- Right-hand roller lane on the deck of a pallet cart.
- Datum: the lane's middle (x, + outboard), the cart's middle (y, + rearward), the deck's surface (z).
- 18 rollers, 192 mm between walls; all but three are 50 mm across, with 10 mm spindles. The rear one is at y = 586, z = 82.5; the others follow at 70 mm pitch, falling 2 degrees forward.
- Most spindles are sprung and snap in; three rollers, 50.8 mm across with 17 mm spindles, are held by M10 bolts.
- The pallet's bottom board runs at x = -26 to 74. Its outer edge needs guiding; nothing may touch it inboard.
- Deck bolts, M10: (59, ±525) and (-11, ±315).
- End stops bolt to both walls, M10: y = -580 and -554 at z = 18; y = 585 and 612 at z = 26.
- Load: 4,905 N, at worst all on the front roller.
- The deck ends at y = ±630. 50 a year.

The rollers need two parallel walls 192 mm apart and the deck needs a flat foot, so the lane is a channel, 200 mm wide in 4 mm S235 and 1,256 mm long. The fall is cut into the walls, so the floor lies flat on the deck.

The board's middle lies 24 mm outboard of the lane's, and 46 mm when the pallet has run out its 22 mm of play, so at worst the outer wall takes 4,905 x 142/192 = 3,630 N on a 10 mm spindle: 3,630/(10 x 4) = 91 MPa of bearing pressure, well below the steel's yield of 235 MPa.

The outer wall ends 32 mm above the spindles, 7 mm over the rollers, and guides the pallet with 22 mm of play. The inner one ends at 15 mm, 10 mm below the roller tops, so the board never meets it. Even at the low front end the rollers clear the lane's floor by about 12 mm.

Spindle holes are 10.5 mm, in a row with 13 mm holes between them, four holes to each pitch. The laser cuts these with the outline. The 11 mm bolt holes are drilled after bending. The lane is powder coated red.

CAD program (build123d, mm):

```python
"""Right deck lane. Here z is measured from the ground; the deck's surface is at z = 248."""

from collections import Counter
from math import cos, radians, sin, tan
from build123d import *

GRID = 70
HALF = GRID / 2
CLEAR = {3: 3.4, 4: 4.5, 5: 5.5, 6: 6.6, 10: 11, 12: 13}
EDGE_BREAK = 0.3  # on cut pieces that aren't tumbled; large blanks are brushed before bending
LANE_W, LANE_T = 200, 4
ROLLER_D = 50
ROLLER_PITCH = 70
ROW_HOLES = (10.5, 13)  # small and large in turn, four to a roller
INNER_RISE = 15  # top of the inner wall above the spindles
BRAKE_D = 80
BRAKE_PROUD = 3
BRAKE_DROP = (BRAKE_D - ROLLER_D) / 2 - BRAKE_PROUD
BRAKE_BOLTS, BRAKE_SPARE_HOLE = ((-48, -35), (48, -35)), (0, -44)  # along and square to the row of spindles


class Row:
    """A row of spindles: the first at (y, z), the others one pitch apart toward -y, falling by slope.

    One place may take the brake roller, one a heavy roller that the pallet rocks over, and some a roller that ties the walls together."""

    def __init__(self, x, ends, floor, y, z, slope, count, rise, brake=None, crest=None, ties=()):
        self.x, self.ends, self.floor, self.y, self.z = x, ends, floor, y, z
        self.slope, self.count, self.rise, self.brake, self.crest, self.ties = slope, count, rise, brake, crest, ties
        self.high = self.height(ends[1]) + rise + 10

    def at(self, step, along=0, up=0):
        run, a = along - step * ROLLER_PITCH, radians(self.slope)
        return self.y + run * cos(a) - up * sin(a), self.z + run * sin(a) + up * cos(a)

    def height(self, y):
        return self.z + (y - self.y) * tan(radians(self.slope))


CART_L = 8.5 * GRID
END = CART_L + HALF
UNDER = 176
TOP = UNDER + GRID
DECK_T = 2
CROSS_Y = 4.5 * GRID
DECK = Row(x=326, ends=(4 - END, END), floor=TOP + DECK_T, y=586, z=330.5, slope=2, count=18, rise=32, crest=17, ties=(3, 8, 13))
DECK_BOLTS = ((385, -525), (385, 525), (315, -CROSS_Y), (315, CROSS_Y))
REAR_BOLTS = ((585, 274), (612, 274))
STOP_TAB_SCREWS = ((-580, 266), (-554, 266))
X, Y, Z = Vector(1, 0, 0), Vector(0, 1, 0), Vector(0, 0, 1)
CUT = Mode.SUBTRACT


def plane(axis, at):
    return {"X": Plane.YZ.offset(at), "Y": Plane.XZ.offset(-at), "Z": Plane.XY.offset(at)}[axis]


def raise_sketch(sketch, axis, lo, hi, mode):
    extrude(sketch, amount=hi - lo, dir={"X": X, "Y": Y, "Z": Z}[axis], mode=mode)


def prism(axis, lo, hi, corners, mode=Mode.ADD):
    """An outline of corners (u, v) or (u, v, radius)."""
    with BuildSketch(plane(axis, lo)) as outline:
        Polygon(*(c[:2] for c in corners), align=None)
        for c in corners:
            if len(c) > 2 and c[2]:
                fillet(outline.vertices().sort_by_distance(c[:2])[0], c[2])
    raise_sketch(outline.sketch, axis, lo, hi, mode)


def rounds(axis, lo, hi, d, points=((0, 0),), mode=Mode.ADD):
    with BuildSketch(plane(axis, lo)) as circles:
        with Locations(*points):
            Circle(d / 2)
    raise_sketch(circles.sketch, axis, lo, hi, mode)


def holes(axis, lo, hi, d, points=((0, 0),)):
    rounds(axis, lo, hi, d, points, CUT)


def fold(axis, lo, hi, line, t, mode=Mode.ADD):
    """Bent sheet: line runs along one face, the metal lies to its left, and the inside radius is t."""
    near = [Vector(*p) for p in line]
    ways = [(b - a).normalized() for a, b in zip(near, near[1:])]
    left = [Vector(-w.Y, w.X) for w in ways]
    far = [p + (a + b) * (t / (1 + a.dot(b))) for p, a, b in zip(near, left[:1] + left, left + left[-1:])]
    turns = [0, *(1 if a.cross(b).Z > 0 else -1 for a, b in zip(ways, ways[1:])), 0]
    radius = {0: 0, 1: 2 * t, -1: t}
    prism(axis, lo, hi, [(p.X, p.Y, radius[k]) for p, k in zip(near, turns)] + [(p.X, p.Y, radius[-k]) for p, k in zip(far, turns)][::-1], mode)


def break_edges(piece, t, edge):
    """Chamfers the outline and the holes of a sheet piece on both faces. An edge of 0 leaves them as the laser cuts them."""
    if edge:
        skin = [f for f in piece.faces() if 2 * f.area > t * f.outer_wire().length]
        rims = Counter(e for f in skin for e in f.edges())
        chamfer([e for e, faces in rims.items() if faces == 1], edge)


def shifted(points, by):
    return [(u + by[0], v + by[1]) for u, v in points]


def lane_wall(row, lo, hi, inner):
    """Slopes a wall's top and cuts its row of holes. An inner wall is notched for the brake roller, an outer one takes its bolts."""
    (y0, y1), rise = row.ends, INNER_RISE if inner else row.rise
    z0, z1 = row.height(y0) + rise, row.height(y1) + rise
    prism("X", lo, hi, [(y0 - 5, z0 - 10), (y0, z0 - 10), (y0, z0, 3), (y1, z1, 3), (y1, z1 - 10), (y1 + 5, z1 - 10), (y1 + 5, row.high), (y0 - 5, row.high)], CUT)
    quarters = [k for k in range(-1, 4 * row.count - 1) if row.at(k / 4)[0] > y0 + 20]
    if inner and row.brake:
        reach = BRAKE_D / 2 + 4
        notch = [(-reach, 30, 0), (-reach, -BRAKE_DROP - reach, 30), (reach, -BRAKE_DROP - reach, 30), (reach, 30, 0)]
        prism("X", lo, hi, [(*row.at(row.brake, u, v), r) for u, v, r in notch], CUT)
        quarters = [k for k in quarters if abs(k - 4 * row.brake) > 3]
    elif row.brake:
        holes("X", lo, hi, CLEAR[12], [row.at(row.brake, u, v) for u, v in (*BRAKE_BOLTS, BRAKE_SPARE_HOLE)])
    for odd, d in enumerate(ROW_HOLES):
        holes("X", lo, hi, d, [row.at(k / 4) for k in quarters if k % 2 == odd])


def lane_channel(row):
    """The channel of a right lane, about its middle."""
    w = LANE_W / 2
    fold("Y", *row.ends, [(-w, row.high), (-w, row.floor), (w, row.floor), (w, row.high)], LANE_T)
    lane_wall(row, -w, 0, inner=True)
    lane_wall(row, 0, w, inner=False)


edge = EDGE_BREAK

with BuildPart() as lane:
    lane_channel(DECK)
    break_edges(lane, LANE_T, edge)
    holes("Z", DECK.floor, DECK.floor + LANE_T, CLEAR[10], shifted(DECK_BOLTS, (-DECK.x, 0)))
    holes("X", -LANE_W, LANE_W, CLEAR[10], REAR_BOLTS)
    holes("X", -LANE_W, LANE_W, CLEAR[10], STOP_TAB_SCREWS)

result = lane.part
```
